Please design the pivot that holds a rotating objective turret up against its ball race. All heights run downward from the hub face of the fixed dish, which has an M4 thread, 9 mm deep, on the turret axis.

- Nosepiece: 5.2 mm hole from 0.5 to 2.5 mm, then a recess 13 mm across, open below.
- Thrust ball bearing, 5 x 12 x 4 mm: 2.5 to 6.5 mm.
- Wave spring, 9 mm inside and 11.7 mm outside: must be held at 2.3 mm height, so from 6.5 to 8.8 mm. Free height 4.3 mm, rate 25 N/mm.

The spring's force is the part's working load; upward pushes on the objectives go into the balls above. Leave aside a sideways crash of the stage. The nosepiece is turned by hand, and the pivot must neither turn with it nor work loose. It is fitted from below, where only its end can be reached, and it stays exposed above customers' samples in rooms of 10–35 °C. We build 120 machines a year, one pivot each.

This is a shoulder screw: the shoulder sets the preload, so the fitter has nothing to adjust. It stops on the dish's hub, and the head's upper face lies 8.8 mm below. That holds the spring at 2.3 mm and gives (4.3 − 2.3) x 25 = 50 N. An error of 0.3 mm changes this by only 7.5 N.

The shank is 5 mm to fit the bearing's lower race. A step under the head, 8.6 mm across and 1.5 mm high, centres the spring and stays 0.8 mm short of the bearing. The 12 mm head covers the spring's full width and clears the recess by 0.5 mm all round.

The M4 end is 8 mm long and gets locking compound. A 3 mm relief lets the shoulder seat squarely; it is the weakest section, and the spring loads it with 50 / 7.1 = 7 MPa. A slot 1.5 mm wide and 1 mm deep in the head takes the driver.

It is turned from stainless 303, which machines freely and needs no coating that could flake onto a sample.

CAD program (CadQuery, mm):

```python
"""Turret stud. The step under its head centres the wave spring.

z = 0 is the dish's hub face and z runs upward, so the brief's heights are negative here.
Only the difference between DISH_HUB and STUD_SEAT, the top of the bearing, counts.
"""

import cadquery as cq

RELIEF = 1.2  # length of a thread's relief
KEY_SLOT = (1.5, 1)
DISH_HUB = -81.5
STUD_SEAT = -84
STUD_HEAD = (12, 2)
STUD_BEARING = (5, 12, 4)
STUD_SPRING = (9, 11.7, 2.3)


def spigot(thread_d, length, relief=RELIEF, under=1):
    """Corners of a threaded spigot that points down from z = 0, with its relief."""
    return [(thread_d - 1, -length), (thread_d, 0.5 - length), (thread_d, -relief), (thread_d - under, -relief), (thread_d - under, 0)]


def raised(corners, z, side=1):
    """Corners moved along z, and turned over if side is -1."""
    return [(d, z + side * at) for d, at in corners]


(d, high), pilot = STUD_HEAD, STUD_SPRING[0] - 0.4
head = STUD_SEAT - DISH_HUB - STUD_BEARING[2] - STUD_SPRING[2]

# profile of (diameter, z)
profile = [
    (0, 8),
    *raised(spigot(4, 8), 0, -1),
    (STUD_BEARING[0], 0),
    (STUD_BEARING[0], head + 1.5),
    (pilot, head + 1.5),
    (pilot, head),
    (d, head),
    (d, head - high),
    (0, head - high),
]
stud = (
    cq.Workplane("XZ")
    .polyline([(diameter / 2, z) for diameter, z in profile])
    .close()
    .revolve(360, (0, 0, 0), (0, 1, 0))
    .faces("<Z")
    .edges()
    .fillet(0.5)
)

key_slot = (
    cq.Workplane("XY", origin=(0, 0, head - high))
    .rect(2 * d, KEY_SLOT[0])
    .extrude(KEY_SLOT[1])
)

result = stud.cut(key_slot)
```
